A toy snake runs on two wheels, and this hub joins the rubber tyre to the steel half-axle (400,000 a year). Measured outward from the toy's middle plane, the gearbox wall ends at 10.5 mm, the 1.5 mm axle with its knurled end reaches 14.2 mm, the tyre is 4 mm wide and centred at 13.4 mm, and the slot round the wheel ends at 16 mm; the tyre's bore is 17.6 mm, with a tapered groove 1.2 mm wide and 0.4 mm deep at its middle. The hub passes on 10.4 mN m when the motor stalls, and must keep both tyre and axle through falls of 0.8 m onto hard floors.

Torque passes through two press fits here, so the material has to grip a knurl without splitting. PA6 is tough enough, and the hub is moulded in one piece.

The 1.44 mm bore grips the 1.5 mm axle by 0.06 mm over about 3 mm. It is blind, so the wheel's outer face is closed and the axle's end is covered. The boss is 4 mm across and starts 0.3 mm clear of the gearbox.

The rim is 18 mm across, which stretches the tyre by 0.4 mm, or 2%. A bead 0.4 mm high and 1.2 mm wide fills the tyre's groove and stops it walking off sideways. The mould parts on this bead, so it needs no slide.

Rim and disc are both 1.2 mm thick. The disc lies at the outer face and the hub is open toward the gearbox, where the hollow is out of sight.

The model, in OpenSCAD:

```openscad
// Wheel hub, its axis along z: z = 0 is its inner end, 10.8 mm from the toy's middle plane, and z points outward.

$fn = 96;

WALL = 1.2;  // rim and disc
PIN_GRIP = 0.06;
PIN_D = 1.5;
TIGHT_D = PIN_D - PIN_GRIP;
WHEEL_W = 4;
TRACK = 26.8;
RIM_D = 18;
BEAD_W = 1.2;
BEAD_H = 0.4;
HUB_D = 4;
AXLE_FROM = 0.2;
AXLE_L = 14;
BOX_Y = [9.4, 10.5];
HUB_Y = BOX_Y[1] + 0.3;
TYRE_Z = TRACK / 2 - HUB_Y;  // the tyre's middle above the hub's inner end

r = RIM_D / 2;
inner = TYRE_Z - WHEEL_W / 2 + 0.1;
outer = TYRE_Z + WHEEL_W / 2 - 0.1;
bore = TIGHT_D / 2;
floor = AXLE_FROM + AXLE_L - HUB_Y;

module hub() {
    rotate_extrude()
        polygon([
            [bore + 0.2, 0], [HUB_D / 2, 0],
            [HUB_D / 2 + 0.1, outer - WALL], [r - WALL, outer - WALL],
            [r - WALL + 0.1, inner], [r, inner],
            [r, TYRE_Z - BEAD_W / 2], [r + BEAD_H, TYRE_Z - 0.2],
            [r + BEAD_H, TYRE_Z + 0.2], [r, TYRE_Z + BEAD_W / 2],
            [r, outer], [0, outer],
            [0, floor], [bore, floor], [bore, 0.2]
        ]);
}

hub();
```
